This part carries a servo motor on its machine and holds the front bearing. Depths run rearward from the mounting face. The machine takes a 60 mm square flange, a 50 h7 pilot 3 mm high, and four M5 cap screws from behind on a 70 mm circle. A bearing 35 mm across lies from 0 to 11 mm; its outer ring must slide under a wave washer 34.6 mm across and 1.7 mm high in front of it, while a 1 mm O-ring keeps it from creeping. The shaft is 14 mm. The frame, bored 55 mm, ends at 9.5 mm; a rebate in that end, 57.6 mm across and 0.8 mm deep, holds a 1 mm O-ring that seals against this part. M3 screws arrive through the frame at (27, 16.5), repeated every quarter turn, with tips at 4 mm. A resin key 6 mm wide reaches forward to 11.2 mm at the top; other resin starts at 12.6 mm within a circle 50.2 mm across, and at 13.4 mm outside it. The bearing loads it with 363 N radially. Hose-down, though not at the shaft, about 100 °C, 100,000 a year.

Bearing seat and frame spigot together centre the rotor, so both are turned from the rear on an A380 die casting. The seat is 35.02 mm, which lets the ring slide, and runs on 1.7 mm in front of the mounting face for the washer. A groove 0.8 mm deep squeezes the O-ring by 20%.

The flange is 6 mm thick; behind it the neck narrows at the corners for the M5 heads. The spigot is 54.97 mm across and 3.5 mm long, with a 6.3 mm notch for the key. A solid block between bearing and spigot would cast badly, so a 2.9 mm wall round the bearing and a 2 mm wall under the spigot stand apart, joined by four 2 mm ribs; the pockets between them end 2.5 mm behind the mounting face. Blind cores thin the corners that take no screw. The M3 threads run right through and engage over 5.5 mm. Paint covers the outside; mounting face and seats are masked.

CAD program (FreeCAD, mm):

```python
"""Front flange."""

import FreeCAD as App
import Part
from FreeCAD import Vector
import math

SIDE = 60
FLAT = 39  # width of a side between the corner channels
BARREL_D = 60.5  # floor of the corner channels
EDGE_R, ROOT_R = 1.5, 1.2
FLANGE_T, FLANGE_R = 6, 4
PILOT_D, PILOT_H = 50, 3
MOUNT_PCD, MOUNT_D = 70, 5.5
OPENING_D = 24
FRAME_AT = 9.5
TIE = (27, 16.5)  # the M3 screws; they and the blind cores, at COVER_SCREW, each repeat every quarter turn
COVER_SCREW = (26.5, -16)
STOCK = 0.5  # left on the castings for turning
DRAFT = 1
CORE_DRAFT = 3
LEAD = 0.4  # lead-in chamfer
SLIP = 0.03  # a spigot is so much under its bore
REACH = 42  # radius that clears the flange's corners
FRONT_BORE = 55
SPIGOT_L, SPIGOT_WALL, SPIGOT_LEAD = 3.5, 2, 0.3  # 2.1 of a spigot bears in the frame
THIN_CORD = 1
SQUEEZE = 0.2
GROOVE_W = 1.4
FRONT_KEY = (6, 1.8)
KEY_PLAY = 0.3
BOSS_WALL, RIB, POCKET_FLOOR, EAR_CORE = 2.9, 2, 2.5, (4, 6.5)
FRONT_BEARING, FRONT_BEARING_AT = (15, 35, 11, 21.4), 0  # 6202: bore, outside, width, inner ring
WAVE = (29, 34.6, 0.4, 1.7)  # for a 6202: bore, outside, sheet, fitted height (3 free: 60 N)

AXIS = Vector(0, 0, 1)


def polar(radius, angle):
    return radius * math.cos(math.radians(angle)), radius * math.sin(math.radians(angle))


def quarters(point):
    x, y = point
    return [(x, y), (-y, x), (-x, -y), (y, -x)]


def lean(depth, angle):
    return depth * math.tan(math.radians(angle))


def turned(points):
    """Round body from its half section (radius, z)."""
    corners = [Vector(r, 0, z) for r, z in points]
    return Part.Face(Part.makePolygon(corners + corners[:1])).revolve(Vector(0, 0, 0), AXIS, 360)


def outside_of(contour, way):
    """What a turning tool takes away when it follows the contour, coming from the side of z that way names."""
    far = contour[0][1] + way * 2 * STOCK
    return turned([*contour, (contour[-1][0], far), (contour[0][0], far)])


def inside_of(contour):
    """What a boring tool takes away when it follows the contour."""
    return turned([*contour, (0, contour[-1][1]), (0, contour[0][1])])


def spigot(bore, seat, way):
    """Contour of a spigot and the face that it stands on."""
    r, tip = (bore - SLIP) / 2, seat + way * SPIGOT_L
    return [(r - SPIGOT_WALL - STOCK, tip), (r - SPIGOT_LEAD, tip), (r, tip - way * SPIGOT_LEAD), (r, seat), (REACH, seat)]


def keyway(key, floor, way):
    """The notch in the top of a cast spigot, open toward way."""
    depth = SPIGOT_L + STOCK
    low = (key[0] + KEY_PLAY) / 2
    high = low + lean(depth, 2)
    y, top = SIDE / 2 - 9, floor + way * depth
    corners = [Vector(-low, y, floor), Vector(low, y, floor), Vector(high, y, top), Vector(-high, y, top)]
    return Part.Face(Part.makePolygon(corners + corners[:1])).extrude(Vector(0, 9, 0))


def bend(centre, radius, start, end):
    """Start, middle and end of an arc."""
    points = [polar(radius, angle) for angle in (start, (start + end) / 2, end)]
    return [(centre[0] + x, centre[1] + y) for x, y in points]


def closed_wire(bends, z):
    """The bends in their order, with straight lines between them."""
    edges = []
    for points, following in zip(bends, bends[1:] + bends[:1]):
        start, middle, end = [Vector(x, y, z) for x, y in points]
        edges.append(Part.Arc(start, middle, end).toShape())
        onward = Vector(following[0][0], following[0][1], z)
        if end.distanceToPoint(onward) > 1e-6:
            edges.append(Part.LineSegment(end, onward).toShape())
    return Part.Wire(edges)


def all_round(bends):
    """Repeats the bends of one corner every quarter turn."""
    return [[quarters(p)[k] for p in points] for k in range(4) for points in bends]


def plate(z, grow=0):
    """The flange's section: a square with round corners."""
    r = FLANGE_R + grow
    middle = SIDE / 2 - FLANGE_R
    return closed_wire(all_round([bend((middle, middle), r, 0, 90)]), z)


def outline(z=0, grow=0):
    """The body's section: a square with a channel in each corner."""
    half, barrel, flat = SIDE / 2 + grow, BARREL_D / 2 + grow, FLAT / 2 + grow
    edge, root = EDGE_R + grow, ROOT_R - grow
    near = flat + root
    away = math.sqrt((barrel + root) ** 2 - near ** 2)
    a = math.degrees(math.atan2(near, away))
    corner = [
        bend((half - edge, flat - edge), edge, 0, 90),
        bend((away, near), root, 270, 180 + a),
        bend((0, 0), barrel, a, 90 - a),
        bend((near, away), root, 270 - a, 180),
        bend((flat - edge, half - edge), edge, 0, 90),
    ]
    return closed_wire(all_round(corner), z)


def pocket(inner, outer, z, inset=0):
    """Section of the pocket on +x, between two ribs."""
    inner, outer, r = inner + inset, outer - inset, 1.5 - inset
    beside = RIB / 2 + inset + r
    a = 45 - math.degrees(math.asin(beside / (inner + r)))
    b = 45 - math.degrees(math.asin(beside / (outer - r)))
    return closed_wire([
        bend((0, 0), outer, -b, b),
        bend(polar(outer - r, b), r, b, 135),
        bend(polar(inner + r, a), r, 135, 180 + a),
        bend((0, 0), inner, a, -a),
        bend(polar(inner + r, -a), r, 180 - a, 225),
        bend(polar(outer - r, -b), r, 225, 360 - b),
    ], z)


WAVE_AT = FRONT_BEARING_AT - WAVE[3]
BOSS_END = FRONT_BEARING_AT + FRONT_BEARING[2]
FRONT_SEAT_R = FRONT_BEARING[1] / 2 + 0.01  # H7: this bearing slides
FLANGE_SPIGOT = spigot(FRONT_BORE, FRAME_AT, 1)
FLANGE_BORE = [(FRONT_SEAT_R + 2 * LEAD, BOSS_END + LEAD), (FRONT_SEAT_R, BOSS_END - LEAD), (FRONT_SEAT_R, WAVE_AT), (OPENING_D / 2, WAVE_AT), (OPENING_D / 2, -PILOT_H - LEAD)]
FLANGE_FACE = [(PILOT_D / 2 - 2 * LEAD, -PILOT_H - LEAD), (PILOT_D / 2 - 0.01, -PILOT_H + LEAD), (PILOT_D / 2 - 0.01, 0), (REACH, 0)]
CREEP_GROOVE = (FRONT_SEAT_R + THIN_CORD * (1 - SQUEEZE), BOSS_END - 3 - THIN_CORD * GROOVE_W, BOSS_END - 3)  # its O-ring keeps the sliding ring from turning in the aluminium
MOUNT_HOLES = quarters(polar(MOUNT_PCD / 2, 45))


def flange_casting():
    seat, tip = FRAME_AT + STOCK, FRAME_AT + SPIGOT_L + STOCK
    boss, wall, rim = FRONT_SEAT_R + BOSS_WALL, FRONT_BORE / 2 - SPIGOT_WALL, FRONT_BORE / 2 + STOCK
    at_step = -lean(FLANGE_T + STOCK, DRAFT)
    casting = Part.makeLoft([plate(-STOCK), plate(FLANGE_T, at_step)], True, True)
    body = Part.makeLoft([outline(FLANGE_T, at_step), outline(seat, -lean(seat + STOCK, DRAFT))], True, True)
    casting = casting.fuse(body).removeSplitter()
    casting = casting.multiFuse([
        turned([(0, -PILOT_H), (PILOT_D / 2 + STOCK - 0.1, -PILOT_H), (PILOT_D / 2 + STOCK, -STOCK), (0, -STOCK)]),
        turned([(0, seat), (boss, seat), (boss - 0.1, BOSS_END), (0, BOSS_END)]),
        turned([(wall, seat), (rim, seat), (rim - 0.1, tip), (wall + 0.2, tip)]),
    ]).removeSplitter()
    casting = casting.cut(keyway(FRONT_KEY, FRAME_AT + SPIGOT_L - FRONT_KEY[1] - KEY_PLAY, 1))

    # between four ribs
    inner, outer = boss + 0.1, wall - 0.1
    core = Part.makeLoft([
        pocket(inner, outer, POCKET_FLOOR, lean(seat - POCKET_FLOOR, CORE_DRAFT)),
        pocket(inner, outer, seat),
    ], True, True)
    core = core.makeFillet(0.9, [e for e in core.Edges if abs(e.CenterOfMass.z - POCKET_FLOOR) < 0.001])
    for k in range(4):
        casting = casting.cut(core.rotated(Vector(0, 0, 0), AXIS, 90 * k))

    # thins the corners that take no screw
    r, depth = EAR_CORE[0] / 2, EAR_CORE[1]
    for x, y in quarters(COVER_SCREW):
        casting = casting.cut(Part.makeCone(r - lean(depth, CORE_DRAFT), r, depth, Vector(x, y, seat - depth)))

    core, mouth = FRONT_SEAT_R - STOCK / 2, OPENING_D / 2
    return casting.cut(inside_of([(core, BOSS_END), (core - lean(BOSS_END, 2), WAVE_AT + STOCK), (mouth - STOCK, WAVE_AT + STOCK), (mouth - STOCK + 0.1, -PILOT_H + 0.8), (mouth + 0.3, -PILOT_H)]))


def countersunk(point, radius, sink):
    """A through hole, countersunk at 90 degrees in the face at z = 0."""
    hole = turned([(0, 0), (sink, 0), (radius, sink - radius), (radius, BOSS_END), (0, BOSS_END)])
    return hole.translated(Vector(point[0], point[1], 0))


flange = flange_casting()
flange = flange.cut(outside_of(FLANGE_SPIGOT, 1))
flange = flange.cut(inside_of(FLANGE_BORE))
flange = flange.cut(inside_of([(CREEP_GROOVE[0], z) for z in CREEP_GROOVE[1:]]))
flange = flange.cut(outside_of(FLANGE_FACE, -1))
for p in MOUNT_HOLES:
    flange = flange.cut(countersunk(p, MOUNT_D / 2, MOUNT_D / 2 + 0.3))
for p in quarters(TIE):
    flange = flange.cut(countersunk(p, 1.5, 1.8))  # M3

result = flange.removeSplitter()
Part.show(result)
```
